Two small motors lie end to end in open slots of a plastic frame, and one part has to keep both seated for the life of the toy. Heights are from the end faces of two posts, upward into the frame.
- Motors: cans of 15 mm diameter on one axis, each from 4.7 to 15.2 mm either side of the middle; their undersides are at +0.3 mm, give or take 0.1.
- Posts: 4 mm diameter, midway between the motors, 4 mm either side of the axis, cored for 1.7 mm screws with 3.2 mm heads.
- Gear teeth push a motor's front bush, 15.9 mm from the middle, out of its slot with up to 1.8 N.
- The force on each can should be 3 to 6 N, also after years in a warm housing.
- Below the posts' faces there is 1.2 mm of room, and 1.9 mm at the screw heads.
- 20,000 a year, fitted with a screwdriver.

A steady force for years rules out a moulded clip, which would creep. A flat leaf of 301 spring steel, 0.3 mm thick and 13 mm wide, does it for both motors at once. It is blanked and pierced, and its ends are turned up by 25°.

Unloaded, the tips stand 0.75 mm above the posts' faces, and the cans push them down by 0.45 mm. From the screw heads to the tip is about 11.8 mm, so each end presses with 3 × 190,000 × 0.0293 × 0.45/11.8³ = 4.6 N. The stress there is 4.6 × 11.8/0.195 = 280 MPa, far below what spring strip bears.

Because the leaf is soft, 0.1 mm of error in a can's height changes the force by only about 1 N, and it stays within the range asked. A stiff bar would be loose on one motor and tight on the other.

The tips touch the cans about 13.4 mm out, close to the loaded front bushes. Their corners are rounded by 0.8 mm. Two plain 2 mm holes take the screws.

The part in build123d (millimetres):

```python
"""Motor retainer. A steel leaf; its upturned ends press both motors into their slots with about 4.6 N each, and are drawn unloaded.
z = 0 is its underside"""

import math
from build123d import *

SIDES = (1, -1)
MODULE = 0.3
WHEEL_TEETH = 80
PINION_TEETH = 12
PINION_SHIFT = 1 / 3
MOTOR_Y = MODULE * ((WHEEL_TEETH + PINION_TEETH) / 2 + PINION_SHIFT)
POST_PITCH = 8
POSTS = [(0, MOTOR_Y + s * POST_PITCH / 2) for s in SIDES]
RETAINER_FLAT, RETAINER_W, RETAINER_T, RETAINER_CORNER = 23, 13, 0.3, 0.8
TIP_ANGLE, TIP_R, TIP_L = 25, 1.2, 1.5  # the retainer's ends
CLEAR_D = 2.0


def discs(points, d, z=0):
    with BuildSketch(Plane.XY.offset(z)) as sketch:
        with Locations(*points):
            Circle(d / 2)
    return sketch.sketch


a = math.radians(TIP_ANGLE)
half, tip = RETAINER_FLAT / 2, TIP_L * Vector(math.cos(a), math.sin(a))
with BuildPart() as retainer:
    with BuildSketch(Plane.XZ):
        with BuildLine():
            ends = []
            for z, r in ((0, TIP_R + RETAINER_T), (RETAINER_T, TIP_R)):
                Line((0, z), (half, z))
                bend = JernArc((half, z), (1, 0), r, TIP_ANGLE)
                ends.append(Line(bend @ 1, bend @ 1 + tip) @ 1)
            Line(*ends)
            Line((0, 0), (0, RETAINER_T))
        make_face()
        mirror(about=Plane.YZ)
    extrude(amount=RETAINER_W / 2, both=True)
    fillet(retainer.edges().filter_by(lambda e: abs(e.length - RETAINER_T) < 0.01 and abs(e.center().X) > half + 1), RETAINER_CORNER)
    extrude(discs([(x, y - MOTOR_Y) for x, y in POSTS], CLEAR_D), RETAINER_T, mode=Mode.SUBTRACT)

result = retainer.part
```
